The power receptacle of a servo motor has contacts that reach 11 mm below its 35 mm square flange, but the space under the motor's wall is taken up by leads. Raise the receptacle so that the contacts end above the wall's flat seat, which is 38 mm wide with a 22 mm lead hole. The receptacle's round tail is 23 mm across and 6 mm long, and four M3 screws on a 27 mm square run through into the motor. Each joint is sealed by a flat rubber gasket 1 mm thick with a 28.4 mm bore, which must be squeezed to 0.8 mm and no further. Coolant splashes on it; 20,000 a year.

Height comes first: 10.4 mm of block and two joints of 0.8 mm lift the receptacle by 12 mm, so the contacts end 1 mm above the seat.

Round lips on both faces, 0.8 mm high and 27.4 mm across, sit inside the gaskets and meet metal when the screws are tight. They stop the squeeze at 20 % and are left unpainted.

The block is 36.5 mm square and is die-cast to size in A380, holes included, so nothing needs turning. The bore is 23.4 mm at the top, close round the receptacle's tail, and widens downward with 3° of draft; the screw holes do the same from 3.4 mm. A small dimple is drilled in the front. The outside is painted.

CAD program (FreeCAD, mm):

```python
"""Connector block."""

import math

import FreeCAD as App
import Part
from FreeCAD import Vector

DRAFT = 1.5
CLEARANCE = {3: 3.4, 4: 4.5, 5: 5.5}
BLOCK, BLOCK_H, BLOCK_R = 36.5, 10.4, 2.5
DIMPLE_D, DIMPLE_DEPTH, DIMPLE_AT = 1.5, 0.4, (14, 8.8)             # in the block's front
BLOCK_BORE = 23.4
GASKET_FITTED = 0.8
STOP_D = 27.4
SHELL_HOLES = 27


def lean(height, angle=DRAFT):
    return height * math.tan(math.radians(angle))


def polar(radius, angle):
    return radius * math.cos(math.radians(angle)), radius * math.sin(math.radians(angle))


def rounded_square(size, radius, z):
    """A square wire with rounded corners, centred on Z."""
    c = size / 2 - radius
    arcs = []
    for k, (x, y) in enumerate([(c, c), (-c, c), (-c, -c), (c, -c)]):
        centre = Vector(x, y, z)
        arcs.append([centre + Vector(*polar(radius, 90 * k + a), 0) for a in (0, 45, 90)])
    edges = []
    for k, arc in enumerate(arcs):
        edges.append(Part.Arc(*arc).toShape())
        edges.append(Part.LineSegment(arc[2], arcs[(k + 1) % 4][0]).toShape())
    return Part.Wire(edges)


def core_pin(*steps):
    """A pin of the die through (diameter, z)."""
    pin = None
    for (d1, z1), (d2, z2) in zip(steps, steps[1:]):
        base, way = Vector(0, 0, z1), Vector(0, 0, z2 - z1)
        if d1 == d2:
            piece = Part.makeCylinder(d1 / 2, way.Length, base, way)
        else:
            piece = Part.makeCone(d1 / 2, d2 / 2, way.Length, base, way)
        pin = pin.fuse(piece) if pin else piece
    return pin


def block_casting():
    inset = lean(BLOCK_H)
    block = Part.makeLoft([
        rounded_square(BLOCK, BLOCK_R, 0),
        rounded_square(BLOCK - 2 * inset, BLOCK_R - inset, BLOCK_H),
    ], True, True)
    for z, way in ((0, -1), (BLOCK_H, 1)):
        stop = core_pin((STOP_D, z), (STOP_D - 2 * lean(GASKET_FITTED, 5), z + way * GASKET_FITTED))
        block = block.fuse(stop)
    block = block.removeSplitter()
    block = block.cut(core_pin(
        (BLOCK_BORE + 2 * lean(BLOCK_H + 2 * GASKET_FITTED, 3), -GASKET_FITTED),
        (BLOCK_BORE, BLOCK_H + GASKET_FITTED),
    ))
    hole = core_pin((CLEARANCE[3] + 2 * lean(BLOCK_H, 3), 0), (CLEARANCE[3], BLOCK_H))
    for x in (-SHELL_HOLES / 2, SHELL_HOLES / 2):
        for y in (-SHELL_HOLES / 2, SHELL_HOLES / 2):
            block = block.cut(hole.translated(Vector(x, y, 0)))
    return block


DIMPLE = App.Placement(
    Vector(DIMPLE_AT[0], BLOCK / 2 - lean(DIMPLE_AT[1]), DIMPLE_AT[1]),
    App.Rotation(Vector(0, 0, 1), Vector(0, 1, 0)),
)

block = block_casting()
dimple = core_pin((DIMPLE_D, 1), (DIMPLE_D, -DIMPLE_DEPTH), (0.1, -DIMPLE_DEPTH - 0.3 * DIMPLE_D))
block = block.cut(dimple.transformed(DIMPLE.toMatrix()))

result = block.removeSplitter()
Part.show(result)
```
